Between a motor pinion and the rack of a sliding arm, this gear passes on the drive and also tells the electronics where the arm is. Along its axis, from the outer face of the frame's plate, the pinion (14 teeth, module 0.6, 20°, shift 0.4, 7.6 mm away) spans 0.1 to 1.6 mm and the acetal rack 1.9 to 4.2 mm, with its pitch line 3.18 mm from the axis. A plastic bore of 3 mm runs from 0 back to −3 mm, and a second of 2 mm, 1.6 mm deep, starts at 4.3 mm. A 2 × 2 mm magnet, magnetised across its diameter, must turn with the gear and end about 2.3 mm short of a board at −9.4 mm. The arm travels 12 mm, which must stay within one turn; tooth loads reach 19 N, and 200,000 gears are needed a year.

One turn has to cover 12 mm of rack, and ten teeth give a pitch radius of 3 mm: 12/3 = 4 rad, or 229°. The teeth are 4.1 mm wide, so pinion and rack mesh side by side on the same gear.

Gear and axle are one piece of brass, turned from bar and then hobbed, which keeps the teeth true to the journals. Brass is also not magnetic; a steel axle would draw the magnet's field away from the sensor.

The inner journal is 2.85 mm and the outer 1.85 mm, both with 0.15 mm of play for grease in the plastic bores. The axle runs on 7.2 mm behind the gear to bring the magnet close to the board, and a drilled seat of 2.05 mm in its end takes the magnet with glue. A 0.4 mm chamfer on the outer ends of the teeth leads the rack in during assembly.

CAD program (build123d, mm):

```python
"""Output gear. Along z, with its shoulder on z = 0, 0.1 mm outside the plate's outer face, and its axle below."""

import math
from build123d import *

BEARING_BORE = 3.0
JOURNAL_BORE = 2.0
MODULE = 0.6
PRESSURE_ANGLE = 20
BACKLASH = 0.1
PITCH = math.pi * MODULE
GEAR_TEETH = 10
GEAR_SHIFT = 0.3
GEAR_WIDTH = 4.1
GEAR_EDGE = 0.4  # leads the rack in
GEAR_R = GEAR_TEETH * MODULE / 2
JOURNAL_PLAY = 0.15  # greased, as is the pinion; the rack, which the arm carries into the open, takes a dry PTFE film
JOURNAL = (JOURNAL_BORE - JOURNAL_PLAY, 1.0)  # diameter and length of the axle's outer end
AXLE_D = BEARING_BORE - JOURNAL_PLAY
AXLE_LENGTH = 7.2
AXLE_EDGE = 0.15
MAGNET = (2.0, 2.0)  # diameter and length
MAGNET_DRILL = 2.05
DRILL_POINT = MAGNET_DRILL / 2 / math.tan(math.radians(118 / 2))


def gear_outline(teeth, shift):
    """An involute gear with a tooth on +x."""
    r = teeth * MODULE / 2
    angle = math.radians(PRESSURE_ANGLE)
    base, tip, root = r * math.cos(angle), r + (1 + shift) * MODULE, r - (1.25 - shift) * MODULE
    thick = PITCH / 2 + 2 * shift * MODULE * math.tan(angle) - BACKLASH / 2

    def flank(radius, middle, side):
        roll = math.acos(min(base / radius, 1))
        turn = middle + side * (thick / 2 / r + math.tan(angle) - angle - math.tan(roll) + roll)
        return radius * math.cos(turn), radius * math.sin(turn)

    radii = [base + (tip - base) * (k / 4) ** 1.5 for k in range(5)]
    with BuildSketch() as sketch:
        with BuildLine():
            for k in range(teeth):
                here, following = 2 * math.pi * k / teeth, 2 * math.pi * (k + 1) / teeth
                for side in (-1, 1):
                    Line(flank(root, here, side), flank(base, here, side))
                    Spline(*[flank(radius, here, side) for radius in radii])
                RadiusArc(flank(tip, here, -1), flank(tip, here, 1), -tip)
                RadiusArc(flank(root, here, 1), flank(root, following, -1), -root)
        make_face()
    return sketch.sketch


tip = GEAR_R + (1 + GEAR_SHIFT) * MODULE
with BuildPart() as gear:
    extrude(gear_outline(GEAR_TEETH, GEAR_SHIFT), GEAR_WIDTH)
    with BuildSketch(Plane.XZ):  # lead-in for the rack
        Polygon((tip + GEAR_EDGE, GEAR_WIDTH - 2 * GEAR_EDGE), (tip + GEAR_EDGE, GEAR_WIDTH), (tip - GEAR_EDGE, GEAR_WIDTH), align=None)
    revolve(axis=Axis.Z, mode=Mode.SUBTRACT)
    with Locations((0, 0, GEAR_WIDTH)):
        Cylinder(JOURNAL[0] / 2, JOURNAL[1], align=(Align.CENTER, Align.CENTER, Align.MIN))
    Cylinder(AXLE_D / 2, AXLE_LENGTH, align=(Align.CENTER, Align.CENTER, Align.MAX))
    ends = gear.faces().sort_by(Axis.Z)
    chamfer(ends[0].edges() + ends[-1].edges(), AXLE_EDGE)
    with BuildSketch(Plane.XZ):  # drilled seat of the magnet
        seat = MAGNET[1] - AXLE_LENGTH
        Polygon((0, -AXLE_LENGTH), (MAGNET_DRILL / 2, -AXLE_LENGTH), (MAGNET_DRILL / 2, seat), (0, seat + DRILL_POINT), align=None)
    revolve(axis=Axis.Z, mode=Mode.SUBTRACT)

result = gear.part
```
